The middle of a patrol robot's tail is closed by one panel, which also carries the reversing camera. Datum: X forward from midway between the axles, Y left, Z up from the ground (mm).

- Above: a moulding with its lower edge at z=621 and outer face at x=−683. The panel continues that face.
- Beside: corner mouldings that begin at y=±215, down to z≈463.
- Behind it: a steel bracket, |y|≤115, with its flat face through (x,z)=(−678,465.6) and (−656,267.6), from 40 to 170 down that line. It offers no screw holes.
- Axle box: rear end at x=−580, floor at z=130. Close the view of it down to about z=190 without touching it.
- Camera: centred at z=547, 0.35 kg, M4 threads at y=±22, plug through a 20 hole; screws from inside.
- Sun, spray and stones. Yearly need: ten.

All the given faces are parallel to Y, so a flat sheet with two bends can follow them. I rout it from ASA, since a laser melts the edge and gives off hydrogen cyanide, and bend it hot over a form. No mould is needed, and the white paint matches the corner mouldings; the moulding above is black.

At 5 mm thick the sheet fills the space between the outer face and the bracket. It is bonded there: the bracket's flat face gives a wide joint, and no screw heads show. But the glue needs room too: it must be elastic and about 2 mm thick, since over 40 °C the ASA outgrows the steel by some 0.4 mm at the joint's corners (125 mm × 0.00008 × 40). So I rout a pocket 2 mm deep in the sheet's back before it is bent; a plain sheet would stand 2 mm proud of the mouldings. The pocket is 240 × 140 mm, 5 mm clear of the bracket all round, and ends 12 mm above the lower bend. A 3 mm sheet would leave the same room, but its free top, which carries the camera, would bend up to 4.6 times as far (5³ / 3³); the pocket thins only the lowest 5 mm of it.

The first bend, at z=465, is only 6°. The second, at z=267, tucks the foot under by a further 37°. Both have a 30 mm inside radius. The foot ends about 2 mm short of the axle box.

The upper part is 426 mm wide, which leaves 2 mm to each corner moulding for growth. Below them the panel narrows to about 335 mm. Two 4.5 mm holes and one of 20 mm serve the camera, whose foot covers them.

CAD program (FreeCAD, mm):

```python
"""Tail panel. Sheet, bent hot at the knee and at the waist."""

import math

import FreeCAD as App
import Part
from FreeCAD import Vector

BODY_Y = 530
TAIL_X = -683
GAP = 2  # between the ends of panels, which grow in the sun
TAIL_CAMERA_Z = 547
UNIT_PITCH, UNIT_CABLE_D = 44, 20  # two M4 screws and a hole for the plug behind each lamp, camera and antenna
TAIL_T, TAIL_PROFILE = 5, [(TAIL_X, 620.5), (TAIL_X, 465), (-661, 267), (-586, 188)]  # ends short of the axle box
TAIL_SHAPE = [(0, 630), (215 - GAP, 630), (215 - GAP, 455, 10), (174, 284, 20), (167, 180), (0, 180)]
GLUE_T, GLUE_POCKET, GLUE_DOWN = 2, (240, 140, 6), 105  # room for elastic glue on the bracket: wide, high, corner radius; its middle, down from the upper bend
CLEAR = {3: 3.4, 4: 4.5, 5: 5.5, 6: 6.6, 8: 9, 10: 11, 12: 13}
X, Y, Z = Vector(1, 0, 0), Vector(0, 1, 0), Vector(0, 0, 1)
FAR = 1500


def both(half, across=1):
    """A half outline and its mirror image; across is the coordinate that changes sign."""
    side = [p for p in half if p[across]]
    return side + [tuple(-v if k == across else v for k, v in enumerate(p)) for p in reversed(side)]


def outline(points, origin, u_dir, v_dir):
    """A closed face through (u, v) corners; a third number rounds that corner."""
    corners = [origin + u_dir * p[0] + v_dir * p[1] for p in points]
    bends = []  # start, middle and end of the arc at each corner
    for k, p in enumerate(points):
        corner = corners[k]
        if len(p) < 3:
            bends.append((corner, None, corner))
            continue
        radius = p[2]
        back = (corners[k - 1] - corner).normalize()
        ahead = (corners[(k + 1) % len(corners)] - corner).normalize()
        half = back.getAngle(ahead) / 2
        reach = radius / math.tan(half)
        middle = corner + (back + ahead).normalize() * (radius / math.sin(half) - radius)
        bends.append((corner + back * reach, middle, corner + ahead * reach))
    edges = []
    for k, (start, middle, end) in enumerate(bends):
        edges.append(Part.LineSegment(bends[k - 1][2], start).toShape())
        if middle is not None:
            edges.append(Part.Arc(start, middle, end).toShape())
    return Part.Face(Part.Wire(edges))


def shifted(line, distance):
    """The corners of a line that runs parallel, to its left."""
    points, out = [Vector(*p) for p in line], []
    for k, p in enumerate(points):
        before = (p - points[k - 1] if k else points[1] - p).normalize()
        after = (points[k + 1] - p).normalize() if k < len(points) - 1 else before
        a, b = Z.cross(before), Z.cross(after)
        q = p + (a + b) * (distance / (1 + a.dot(b)))
        out.append((q.x, q.y, before.cross(after).z))
    return out


def strip(line, thickness, radius):
    """The section of a sheet that lies to the left of a line and is bent at its corners with that inside radius."""
    def rounded(distance, inner):
        corners = shifted(line, distance)
        return [(u, v, radius + thickness * (turn * inner < 0)) if abs(turn) > 1e-9 else (u, v) for u, v, turn in corners]
    return rounded(0, -1) + rounded(thickness, 1)[::-1]


def holes(part, diameter, depth, places, way):
    return part.cut([Part.makeCylinder(diameter / 2, depth, place, way) for place in places])


def unit_seat(part, seat, across, way, wall, pitch=UNIT_PITCH, cable=UNIT_CABLE_D):
    """Two screw holes and a cable hole in the wall under a lamp, camera or antenna."""
    part = holes(part, CLEAR[4], wall + 1, [seat + across * (x * pitch / 2) for x in (-1, 1)], way)
    return holes(part, cable, wall + 1, [seat], way)


TAIL_CAMERA_SEAT = Vector(TAIL_X, 0, TAIL_CAMERA_Z)
UPPER_BEND, LOWER_BEND = (Vector(x, 0, z) for x, z in TAIL_PROFILE[1:3])
DOWNWARD = (LOWER_BEND - UPPER_BEND).normalize()
INWARD = DOWNWARD.cross(Y)  # from the outer face toward the bracket
POCKET_FLOOR = UPPER_BEND + DOWNWARD * GLUE_DOWN + INWARD * (TAIL_T - GLUE_T)

sheet = outline(strip(TAIL_PROFILE, TAIL_T, 30), Y * -BODY_Y, X, Z).extrude(Y * (2 * BODY_Y))
shape = outline(both(TAIL_SHAPE, 0), X * -FAR, Y, Z).extrude(X * (2 * FAR))
part = sheet.common(shape)
part = unit_seat(part, TAIL_CAMERA_SEAT, Y, X, wall=TAIL_T)

# routed while the sheet is flat
wide, high, corner = GLUE_POCKET
pocket = [(u * wide / 2, v * high / 2, corner) for u, v in ((-1, -1), (1, -1), (1, 1), (-1, 1))]
part = part.cut(outline(pocket, POCKET_FLOOR, Y, DOWNWARD).extrude(INWARD * (GLUE_T + 1)))

result = part.removeSplitter()
Part.show(result)
```
